The tower of a laboratory sampler, 2.4 kg, swings about a hollow fixed post. The part wanted carries the tower on that post and is turned by a belt. Heights in mm above the cabinet; angles about the axis.

- Bearings: two 6805 (37 outside, 7 wide), at heights 38 to 45 and 78 to 85, put in from above. The outer rings turn; a spacer tube between them, Ø36.9 and 33 long, carries the upper one on the lower.
- Post: Ø36 up to height 33, then Ø28.
- Belt: GT2, 2 mm pitch, 6 wide, centred at 18.5, 140 teeth, 16-tooth pinion at 77.4 distance; ratio 6.25:1; up to 1.5 N m.
- On top, a collar enters the bore with a Ø36.95 spigot down to height 85; its flange begins at 89.9. It is held by four M3 on a 42.6 circle, at −12° and every 90°, and a 3 mm dowel at 123° on the same circle.
- Home flag below, at height 14: two M3, 8 apart, 26 from the axis, about −25°.
- A cover surrounds it with a 51 mm hole at height 60 to 63.
- The needle pushes up with 60 N at most, 101 from the axis.
- 600 a year, exposed to solvents.

The needle's push tilts the tower with 60 × 101 = 6.1 N m. Over bearings 40 mm apart that is 152 N each, so play matters more than strength, and both seats must be in line. They are turned as one 36.98 mm bore from the top, ending on a lip 3 mm thick.

The ratio asks for 100 teeth. I saw the part from aluminium GT2 pulley stock, keep the teeth on the bottom 9 mm and turn the rest to Ø49. That clears the cover by 1 mm and leaves a 6 mm wall, just enough for M3 threads on the 42.6 mm circle. They are 9.5 mm deep.

Below the lip the bore widens to 39 mm and passes the thick part of the post with 1.5 mm to spare. The top ends at 89.5, so the collar seats on the bearing and not on this rim. The dowel hole is a slip fit, because the collar comes off for service. Anodising protects the visible surface.

The model, in CadQuery:

```python
"""Column."""

import math
import cadquery as cq

UP, DOWN = 1, -1
PITCH = {2: 0.4, 3: 0.5, 4: 0.7, 5: 0.8}  # ISO metric coarse
DOWEL_FIT = 3.05
BELT_PITCH = 2
BELT_LAND = 0.254
GROOVE_R, GROOVE_DEEP = 0.6, 0.76  # round, for the belt's R0.555 teeth
WHEEL_TEETH = 100
WHEEL_Z = (14, 23)
TOWER_MOTOR_ANGLE = 15
BARREL_D = 49
B6805 = (25, 37, 7, 28.8)
RING_PRESS = 0.02
COLUMN_BEARINGS = (38, 78)
COLUMN_TOP = 89.5
COLLAR_PCD = 42.6
FLAG_R = 26
FLAG_PITCH = 8
TOWER_FLAG_ANGLE = -25
TOWER_ANGLE = -57


def polar(r, angle, about=(0, 0)):
    return about[0] + r * math.cos(math.radians(angle)), about[1] + r * math.sin(math.radians(angle))


def level(z, angle):
    """A workplane at height z, turned by angle about z."""
    return cq.Workplane("XY", origin=(0, 0, z)).transformed(rotate=(0, 0, angle))


def holes(body, plane, spots, way, d, depth):
    return body.cut(plane.pushPoints(spots).circle(d / 2).extrude(way * depth))


def tapped(body, plane, spots, way, size, depth):
    """Blind threads, with the tap drill going three pitches deeper."""
    body = holes(body, plane, spots, way, size, depth)
    return holes(body, plane, spots, way, size - PITCH[size], depth + 3 * PITCH[size])


def turned(profile):
    """Revolves the corners (diameter, z) about z."""
    return (
        cq.Workplane("XZ")
        .polyline([(d / 2, z) for d, z in profile])
        .close()
        .revolve(360, (0, 0, 0), (0, 1, 0))
    )


def pitch_radius(teeth):
    return teeth * BELT_PITCH / (2 * math.pi)


COLLAR_SPOTS = [polar(COLLAR_PCD / 2, 45 + 90 * k) for k in range(4)]
COLLAR_DOWEL = (-COLLAR_PCD / 2, 0)
FLAG_SPOTS = [(FLAG_R, -FLAG_PITCH / 2), (FLAG_R, FLAG_PITCH / 2)]


def pulley(teeth, bore, low, high, angle):
    """A ring of GT2 pulley stock."""
    r = pitch_radius(teeth) - BELT_LAND
    plane = cq.Workplane("XY", origin=(0, 0, low))
    grooves = (
        plane.polarArray(r - GROOVE_DEEP + GROOVE_R, angle, 360, teeth)
        .circle(GROOVE_R)
        .extrude(high - low)
    )
    return plane.circle(r).circle(bore / 2).extrude(high - low).cut(grooves)


def barrel(bore, seat_z, top, skirt, skirt_top, flag_angle, belt_angle):
    """A turning barrel with its belt wheel; both bearings go in from the top."""
    low, high = WHEEL_Z
    body = pulley(WHEEL_TEETH, BARREL_D - 1, low, high, belt_angle).union(
        turned([
            (skirt, low),
            (BARREL_D, low),
            (BARREL_D, top - 0.5),
            (BARREL_D - 1, top),
            (bore + 1, top),
            (bore, top - 0.5),
            (bore, seat_z),
            (bore - 3, seat_z),
            (bore - 3, skirt_top),
            (skirt, skirt_top),
        ])
    )
    return tapped(body, level(low, flag_angle), FLAG_SPOTS, UP, 3, 6)


part = barrel(
    B6805[1] - RING_PRESS,
    COLUMN_BEARINGS[0],
    COLUMN_TOP,
    39,
    COLUMN_BEARINGS[0] - 3,
    TOWER_FLAG_ANGLE,
    TOWER_MOTOR_ANGLE,
)
collar = level(COLUMN_TOP, TOWER_ANGLE)
part = tapped(part, collar, COLLAR_SPOTS, DOWN, 3, 9.5)
part = holes(part, collar, [COLLAR_DOWEL], DOWN, DOWEL_FIT, 5.5)

result = part
```
